A cap is needed to close the round recess in the middle of a handheld fan's front guard, where it is the first thing one sees; it must sit centred, not rattle, and stay on in a 1 m fall. Depths are from the hub's front face: the recess is 25.4 mm across with its floor at 1.55 mm, a raised ring 5.6 to 7.4 mm across at 1.3 mm, and a 5.0 mm bore in the middle down to 4.5 mm. Slots 2 mm wide and 26 degrees long pass through the floor's edge at left and right, the hub's underside is at 6.1 mm, and an impeller spins at 8.9 mm and needs 1 mm of air; 200,000 caps a year.

With no room for a screw on a visible face, the cap snaps in from the front. It is an ABS moulding, a 24.6 mm disc that leaves an even 0.4 mm groove and is crowned by 0.5 mm.

A hollow spigot of 5.1 mm presses into the 5.0 mm bore and centres it. Two hooks, 4 mm wide, pass through the slots and catch under the hub with 0.35 mm of overlap. Their tips end at 7.4 mm, so the impeller keeps 1.5 mm.

The disc bears on the middle ring only. Its edge can flex into the 0.25 mm gap below, which takes up play at the barbs.

Going in, each hook bends by 0.4 mm over 4.8 mm: 1.5 × 0.96 × 0.4 / 4.8² = 2.5% strain. That is high for ABS, though it happens once, so it needs checking on first mouldings. The barbs stand outside the disc, and a straight pull forms them.

CAD program (FreeCAD, mm):

```python
"""Hub cap, drawn about its axis: Z toward the front, with the hub's front face at Z = 18.5."""

import math

import FreeCAD as App
import Part
from FreeCAD import Vector

CAP_R = 12.3
HUB_FACE = 18.5
CAP_SEAT = 17.2
CAP_CROWN = 0.5
CAP_CATCH, CAP_HOOK_W, CAP_BARB = 12.4, 4, 0.8
SPIGOT_R, SPIGOT_L, SPIGOT_WALL, SPIGOT_GRIP = 2.5, 3.2, 0.9, 0.1  # pressed in, it centres the cap

ORIGIN, AXIS = Vector(0, 0, 0), Vector(0, 0, 1)


def turned(points, angle=360):
    """A profile of (radius, z), revolved about Z and centred on +X."""
    outline = Part.makePolygon([Vector(r, 0, z) for r, z in points + points[:1]])
    part = Part.Face(outline).revolve(ORIGIN, AXIS, angle)
    return part.rotated(ORIGIN, AXIS, -angle / 2) if angle < 360 else part


def arc_strip(points, width, z0, z1, draft):
    """A hook: a revolved profile between two drafted sides."""
    x = points[0][0] - 3
    y0 = width / 2
    y1 = y0 + (z1 - z0) * math.tan(math.radians(draft))
    section = Part.makePolygon([Vector(x, -y0, z0), Vector(x, y0, z0), Vector(x, y1, z1), Vector(x, -y1, z1), Vector(x, -y0, z0)])
    block = Part.Face(section).extrude(Vector(6, 0, 0))
    return turned(points, 30).common(block)


root, tip, r, end = CAP_SEAT + 0.5, CAP_CATCH - 1.3, SPIGOT_R + SPIGOT_GRIP / 2, CAP_SEAT - SPIGOT_L
hook = arc_strip([(CAP_R - 1, root), (CAP_R - 0.1, root), (CAP_R, CAP_SEAT), (CAP_R + 0.35, CAP_CATCH), (CAP_R + CAP_BARB, CAP_CATCH),
                  (CAP_R + CAP_BARB, CAP_CATCH - 0.2), (CAP_R + 0.2, tip), (CAP_R - 0.5, tip)], CAP_HOOK_W, tip - 1, root, 3)
spigot = turned([(r, CAP_SEAT), (r, end + 0.3), (r - 0.2, end), (r - SPIGOT_WALL, end), (r - SPIGOT_WALL - 0.05, CAP_SEAT)])

# the crown is a shallow dome, level at the axis
crown_r = (CAP_R**2 + CAP_CROWN**2) / (2 * CAP_CROWN)
half = math.asin(CAP_R / crown_r) / 2
crown_mid = Vector(crown_r * math.sin(half), 0, HUB_FACE + CAP_CROWN - crown_r * (1 - math.cos(half)))

centre, rim, top = Vector(0, 0, CAP_SEAT), Vector(CAP_R, 0, HUB_FACE), Vector(0, 0, HUB_FACE + CAP_CROWN)
profile = Part.Wire([
    Part.makeLine(centre, Vector(CAP_R, 0, CAP_SEAT)),
    Part.makeLine(Vector(CAP_R, 0, CAP_SEAT), rim),
    Part.Arc(rim, crown_mid, top).toShape(),
    Part.makeLine(top, centre),
])
cap = Part.Face(profile).revolve(ORIGIN, AXIS, 360)
rim_edges = [e for e in cap.Edges if all(abs(v.Z - HUB_FACE) < 1e-5 for v in e.Vertexes)]
cap = cap.makeFillet(0.4, rim_edges)
cap = cap.multiFuse([hook, hook.rotated(ORIGIN, AXIS, 180), spigot]).removeSplitter()

result = cap
Part.show(result)
```
